Design the housing for the two ball screw bearings of a 10 kN servo press. Heights count up from the barrel's top face, on the screw's axis.

- Barrel: 90 square, centring bore 73 × 7 deep, four M8 threads 27 deep at 68 square.
- Bearings: two angular contact, 47 × 14 each, entering from below and filling 0 to 28.
- Bearing cap: its flange stops at −5.5; four M5 screws on a 57 circle, one on each centreline.
- Screw's lock nut: 32 across, turning just above 36.
- Coupling housing: 112 square, seated at 36, bore 96, four M6 screws at 94 square.
- Brake: 94 across, seated at 39, four M4 screws on an 85 circle, the first 15° from the right-hand centreline.

The drive can push the screw upward with 12.6 kN, several times a minute. It must not lean on the coupling housing. Indoors, 50 a year.

The press force arrives at the upper bearing's outer ring, so the 47 mm bore ends in a solid shoulder 11 mm thick. With a 38 mm opening, the ring bears on about 456 mm²: 12,600 / 456 = 28 MPa. The opening also clears the 32 mm lock nut by 3 mm all round.

I choose C45, turned and then milled to a 112 mm square. The bearing bore and the spigot for the barrel are cut in one chucking, because any offset between them would push the screw off the barrel's axis. A second spigot, 3 mm high, centres the coupling housing and carries the brake.

Four M8 screws pass the force to the barrel: 12,600 / 4 / 36.6 mm² = 86 MPa each. Their heads are sunk 9 mm below the top face, since brake and coupling housing sit over them. That leaves 27 mm under the heads, and M8 × 45 screws reach 18 mm into the barrel.

CAD program (build123d, mm):

```python
"""Bearing housing."""

import math
from build123d import *

UP, DOWN = (0, 0, 1), (0, 0, -1)
RIGHT = (1, 0, 0)
PITCH = {3: 0.5, 4: 0.7, 5: 0.8, 6: 1, 8: 1.25, 10: 1.5, 12: 1.75, 16: 2}
CORE = {3: 2.5, 4: 3.3, 5: 4.2, 6: 5, 8: 6.8, 10: 8.5, 12: 10.2, 16: 14}
CLEAR = {3: 3.4, 4: 4.5, 5: 5.5, 6: 6.6, 8: 9, 10: 11, 12: 13.5}
COUNTERBORE = {5: 10, 6: 11, 8: 14, 10: 20}
SUNK = {m: m + 1 for m in COUNTERBORE}  # a counterbore's depth
SPIGOT_PLAY, LEAD_IN, EDGE = 0.04, 1, 0.5  # H7 bores take spigots this much under size; chamfers of bores and of plain edges
TIE_SQUARE = 68
BARREL_SEAT = 73
BEARING_D, BEARING_B = 47, 14  # 7204
HOUSING_W, HOUSING_H, HOUSING_R, HOUSING_BOLTS, HOUSING_THREAD = 112, 36, 6, 94, 17
HOUSING_SPIGOT, BELL_SPIGOT, SHOULDER_BORE = 5, 3, 38
CAP_CIRCLE = 57
CAP_THREAD = 14
BRAKE_CIRCLE = 85
BRAKE_THREAD = 10
BRAKE_ROOM_D = 96


def corners(w, d, z=0, x=0, y=0):
    return [(x + a * w / 2, y + b * d / 2, z) for a, b in ((1, 1), (-1, 1), (-1, -1), (1, -1))]


def polar(r, angle, z=0):
    return (r * math.cos(math.radians(angle)), r * math.sin(math.radians(angle)), z)


def circle(d, count, z=0, start=45):
    return [polar(d / 2, start + 360 * k / count, z) for k in range(count)]


def shifted(points, way, by):
    return [tuple(Vector(p) + Vector(way) * by) for p in points]


def seat(point, normal):
    """A place on a face: z along the normal, and y upward if the face is upright."""
    across = Vector(UP).cross(Vector(normal)) if abs(normal[2]) < 1 else Vector(RIGHT)
    return Plane(origin=point, x_dir=across, z_dir=normal).location


def seats(points, normal=UP, on=(Location(),)):
    return [base * seat(p, normal) for base in on for p in points]


def drill(points, normal, d, depth):
    """Holes into the face that has this normal."""
    with Locations(*seats(points, normal)):
        Cylinder(d / 2, depth, align=(Align.CENTER, Align.CENTER, Align.MAX), mode=Mode.SUBTRACT)


def tap(points, normal, m, depth):
    """Blind threads, drilled three pitches deeper."""
    drill(points, normal, m, depth)
    drill(points, normal, CORE[m], depth + 3 * PITCH[m])


def outline(points):
    """A polygon; a third number rounds that corner."""
    with BuildSketch() as sketch:
        area = sum(a[0] * b[1] - b[0] * a[1] for a, b in zip(points, [*points[1:], points[0]]))
        Polygon(*[p[:2] for p in (points if area > 0 else points[::-1])], align=None)
        for p in points:
            if len(p) > 2:
                fillet(sketch.vertices().sort_by_distance((p[0], p[1], 0))[0], p[2])
    return sketch.sketch


def rounded(w, h, r, u=0, v=0):
    return outline([(a, b, r) for a, b, _ in corners(w, h, x=u, y=v)])


def along_z(section, span, mode=Mode.ADD):
    extrude(Plane.XY.offset(span[0]) * section, span[1] - span[0], dir=UP, mode=mode)


def turn(profile, mode=Mode.ADD, x=0):
    """Revolves (diameter, z) points about the upright through x."""
    section = outline([(x + p[0] / 2, *p[1:]) for p in profile])
    revolve(Plane.XZ * section, Axis((x, 0, 0), UP), mode=mode)


def bore(profile):
    """Cuts (diameter, z) points, and all that lies between them and the axis."""
    turn([(0, profile[0][1]), *profile, (0, profile[-1][1])], Mode.SUBTRACT)


def spigot(profile):
    turn([(0, profile[0][1]), *profile, (0, profile[-1][1])])


def lead_in(d, z, inward, size=LEAD_IN):
    """The chamfered mouth of a bore that goes up (1) or down (-1) from z."""
    return [(d + 2 * size, z), (d, z + inward * size)]


def tip(d, z, inward, size=EDGE):
    """The chamfered end of a shaft that goes up (1) or down (-1) from z."""
    return [(d - 2 * size, z), (d, z + inward * size)]


TIE_HOLES = corners(TIE_SQUARE, TIE_SQUARE)
HOUSING_TOP = HOUSING_H + BELL_SPIGOT
HOUSING_FOOT = [*tip(BARREL_SEAT - SPIGOT_PLAY, -HOUSING_SPIGOT, 1), (BARREL_SEAT - SPIGOT_PLAY, 0)]
HOUSING_HEAD = [*tip(BRAKE_ROOM_D - SPIGOT_PLAY, HOUSING_TOP, -1), (BRAKE_ROOM_D - SPIGOT_PLAY, HOUSING_H)]
HOUSING_BORE = [*lead_in(BEARING_D, -HOUSING_SPIGOT, 1), (BEARING_D, 2 * BEARING_B), (SHOULDER_BORE, 2 * BEARING_B), (SHOULDER_BORE, HOUSING_TOP)]
HOUSING_HOLES, CAP_HOLES = corners(HOUSING_BOLTS, HOUSING_BOLTS), circle(CAP_CIRCLE, 4, start=0)
BRAKE_HOLES = circle(BRAKE_CIRCLE, 4, start=15)

with BuildPart() as part:
    along_z(rounded(HOUSING_W, HOUSING_W, HOUSING_R), (0, HOUSING_H))
    spigot(HOUSING_FOOT)
    spigot(HOUSING_HEAD)
    bore(HOUSING_BORE)
    drill(TIE_HOLES, DOWN, CLEAR[8], HOUSING_H)
    drill(shifted(TIE_HOLES, UP, HOUSING_TOP), UP, COUNTERBORE[8], BELL_SPIGOT + SUNK[8])
    tap(shifted(BRAKE_HOLES, UP, HOUSING_TOP), UP, 4, BRAKE_THREAD)
    tap(shifted(HOUSING_HOLES, UP, HOUSING_H), UP, 6, HOUSING_THREAD)
    tap(shifted(CAP_HOLES, DOWN, HOUSING_SPIGOT), DOWN, 5, CAP_THREAD)

result = part.part
```
